The bottom end of a screwed-in fuse link, 15.3 mm across, presses on this part, which brings it the supply current. Measure from the rail seat and from the well's axis.

- Link: pushes with 350 N. The well's plastic floor is 19 mm from the seat, and the link must never rest on it.
- Support: three plastic ribs, each 2.2 mm wide, at 0 and 4.6 mm either side of the well's axis, tops 17.55 mm from the seat.
- Terminal: its screw axis crosses the seat plane 22.3 mm from the well's axis and leans 5 degrees outward toward the front. A busbar pin is clamped on the front of this part, 16 mm along that axis, and a wire on its back, with 3,100 N. The surrounding steel cage is 9.6 mm wide inside.
- Current 63 A, at no more than 4 A/mm².
- 300,000 a year.

Two faces at different depths have to be joined by enough copper. A 9 x 2 mm strip has 18 mm² and runs at 3.5 A/mm². It is stamped and joggled in a progressive die, then tinned to keep the contact faces from oxidising.

Under the link it widens to a 12 x 12 mm pad with 2 mm corners. On three ribs that gives 3 x 2.2 x 12 = 79 mm², so 350 N presses the plastic with only 4.4 MPa. Lying on the ribs, a 2 mm sheet stands 0.55 mm above the floor, which keeps the wider link off the plastic.

The joggle sets the terminal's tongue about 3.7 mm further back at the screw's axis and tilts it 5 degrees, square to the screw. Bends have an inner radius of 1.6 mm, 0.8 of the thickness. The tongue has 0.3 mm to the cage on each side. Its back carries five coined grooves across the wire; its front stays flat for the busbar pin.

CAD program (CadQuery, mm):

```python
"""Foot contact."""

from math import cos, radians, sin
import cadquery as cq

PITCH = 26.8
HALF = PITCH / 2
INPUT = -1  # the lower end
WALL = 1.3
PLAY = 0.1
NOSE_Y = 53.6
WELL_X = 10
FLOOR_Y = 19
FOOT_PROUD = 0.6  # a link's tip is wider than the foot contact and must stay off the floor
LEAN = 5
AXIS_X = 22.3
RETAINER_T = 37.8
HEAD_H = 2.8
HEAD_T = RETAINER_T - 3 * PLAY - HEAD_H
SCREW_L = 15.5
BAR_GAP = 2
PLATE_SHEET = 1.2
STRAP_W, STRAP_SHEET, STRAP_R = 9, 2, 1.6
GROOVE_L, GROOVE_DEPTH, GROOVE_PITCH, GROOVES = 6, 0.18, 1.2, 5  # serration that grips the wire
FOOT_W = 12
LEG_S, TONGUE_S = -8.2, 4.4
TIP_T = HEAD_T - SCREW_L
TONGUE_T = TIP_T - PLATE_SHEET - BAR_GAP - STRAP_SHEET
FOOT_Y = FLOOR_Y + FOOT_PROUD - STRAP_SHEET


def leaning(side, s, t):
    """The point s outward of a terminal screw's axis and t along it."""
    a = radians(LEAN)
    return side * (AXIS_X + s * cos(a) + t * sin(a)), t * cos(a) - s * sin(a)


def strip(path, sheet, r):
    """A strip that is bent along a centre line, first down and then back."""
    points = [cq.Vector(*p) for p in path]
    normals = [(b - a).normalized().cross(cq.Vector(0, 0, 1)) for a, b in zip(points, points[1:])]
    upper, lower = [], []
    for p, m, n in zip(points, normals[:1] + normals, normals + normals[-1:]):
        mitre = (m + n) * (sheet / 2 / (1 + m.dot(n)))
        upper.append(p + mitre)
        lower.append(p - mitre)

    def corners(a, b):
        nearest = cq.selectors.NearestToPointSelector
        return nearest(a.toTuple()) + nearest(b.toTuple())

    return (
        cq.Workplane("XY", origin=(0, 0, -HALF))
        .polyline(upper + lower[::-1])
        .close()
        .extrude(2 * HALF)
        .edges("|Z")
        .edges(corners(lower[1], upper[2]))
        .fillet(r)
        .edges("|Z")
        .edges(corners(upper[1], lower[2]))
        .fillet(r + sheet)
    )


def strap_path(side):
    middle = TONGUE_T + STRAP_SHEET / 2
    tongue = [leaning(side, LEG_S, middle), leaning(side, TONGUE_S, middle)]
    y = FOOT_Y + STRAP_SHEET / 2
    return [(FOOT_W / 2, y), (-WELL_X - WALL, y), *tongue]


def serration():
    """Grooves that are coined across a clamping face; they lie along Z and sink in toward +Y."""
    groove = [
        (-2 * GROOVE_DEPTH, -GROOVE_DEPTH),
        (2 * GROOVE_DEPTH, -GROOVE_DEPTH),
        (0, GROOVE_DEPTH),
        (-2 * GROOVE_DEPTH, -GROOVE_DEPTH),
    ]
    grooves = cq.Sketch().rarray(GROOVE_PITCH, 1, GROOVES, 1).polygon(groove)
    return cq.Workplane("XY", origin=(0, 0, -GROOVE_L / 2)).placeSketch(grooves).extrude(GROOVE_L)


def strap_plan(side):
    """A strap's outline, extruded along Y: X along its centre line, from the axis of the well."""
    strap = cq.Workplane("XZ").center(side * 30, 0).rect(60, STRAP_W).extrude(-NOSE_Y)
    x = side * FOOT_W / 2
    return (
        cq.Workplane("XZ")
        .rect(FOOT_W, FOOT_W)
        .extrude(-NOSE_Y)
        .edges("|Y")
        .fillet(2)
        .union(strap)
        .edges("|Y")
        .edges(cq.selectors.BoxSelector((x - 0.5, 0, -5), (x + 0.5, NOSE_Y, 5)))
        .fillet(1)
    )


side = INPUT

grooves = (
    serration()
    .rotate((0, 0, 0), (0, 0, 1), -side * LEAN)
    .translate((*leaning(side, 0, TONGUE_T), 0))
)

result = (
    strip(strap_path(side), STRAP_SHEET, STRAP_R)
    .intersect(strap_plan(side))
    .cut(grooves)
)
```
